- Closes the rod end of a single-acting gas ram in a combat robot, and guides its rod.
- Barrel: 75 mm bore, 82 mm outside; the cap must centre in the bore and seat on the barrel's end.
- Four M10 tie rods on a 70 mm square clamp the barrel between this cap and the base cap.
- Rod: 30 mm, running in a bought bush, 38 mm outside and 20 mm long, with a wiper of 38 mm outside and 6 mm length.
- Speed: about 1 m/s in a throw, up to 2.8 m/s in a miss. Air ahead of the piston must escape.
- Pressure: none on this side in normal use. If the arm's stop ropes fail, the gas presses the piston against this cap with up to 30 kN (68 bar); in a miss the piston also brings the arm's energy, about 0.7 kJ, into the blow.
- Cold gas, knocks, a tight weight limit.
- A single piece a year.

For one piece I mill the cap from 7075-T6 plate, light and strong enough for the gas's steady 30 kN, but not for the blow of a miss without ropes. The body is 95 mm square and 20 mm thick, with 11 mm holes for the tie rods. An 8 mm long spigot of 74.9 mm diameter centres it in the barrel and is also the face the piston would strike.

Bush and wiper share one 38 mm seat, 26 mm deep, bored from the top. The wiper's case ends flush with the outer face. Below the bush a 2 mm lip with a 32 mm hole keeps it from being pushed into the barrel, and leaves 1 mm round the rod.

A 6 mm breather runs through, 28 mm off centre, between the seat and the spigot's edge. At 1 m/s the piston displaces 3.7 litres a second; through 28 mm² the air leaves at about 130 m/s, fast but not choked. In a miss the flow chokes, and the trapped air helps to brake the piston.

It doesn't replace the ropes. To halt 0.7 kJ at 30 kN takes 23 mm of give, and here metal meets metal: four M10 tie rods, even of class 8.8, yield at about 150 kN, after 0.7 mm of stretch and some 50 J. A longer spigot or a thicker cap wouldn't change that. So the ropes must do the stopping: check both before every fight, never fire without them, and scrap the ram if the piston has struck this cap in a miss.

The part in CadQuery (millimetres):

```python
"""Gland cap."""

import cadquery as cq


def grid(xs, ys):
    return [(x, y) for x in xs for y in ys]


CLEAR = {3: 3.4, 4: 4.5, 5: 5.5, 6: 6.6, 8: 9, 10: 11, 16: 16.5}
LEAD_IN = 0.5
CAP = 95
TIE_D = 10
TIE_PITCH = 70
TIES = grid((-TIE_PITCH / 2, TIE_PITCH / 2), (-TIE_PITCH / 2, TIE_PITCH / 2))
SPIGOT_D = 74.9
GLAND_T, GLAND_SPIGOT_L, GLAND_BORE, GLAND_LIP_D, GLAND_BUSH_L, WIPER_L, BREATHER_D, BREATHER_Y = 20, 8, 38, 32, 20, 6, 6, -28

spigot = cq.Workplane("XY").circle(SPIGOT_D / 2).extrude(-GLAND_SPIGOT_L)

cap = (
    cq.Workplane("XY")
    .rect(CAP, CAP)
    .pushPoints(TIES)
    .circle(CLEAR[TIE_D] / 2)
    .extrude(GLAND_T)
    .union(spigot)
    .faces(">Z")
    .workplane(origin=(0, 0, GLAND_T))
    .cboreHole(GLAND_LIP_D, GLAND_BORE, GLAND_BUSH_L + WIPER_L)
    .pushPoints([(0, BREATHER_Y)])
    .hole(BREATHER_D)
)

# The largest round edge on each end face: the spigot's rim and the bore's mouth
cap = cap.faces("<Z").edges("%CIRCLE").edges(cq.selectors.RadiusNthSelector(-1)).chamfer(LEAD_IN)
cap = cap.faces(">Z").edges("%CIRCLE").edges(cq.selectors.RadiusNthSelector(-1)).chamfer(LEAD_IN)

result = cap
```
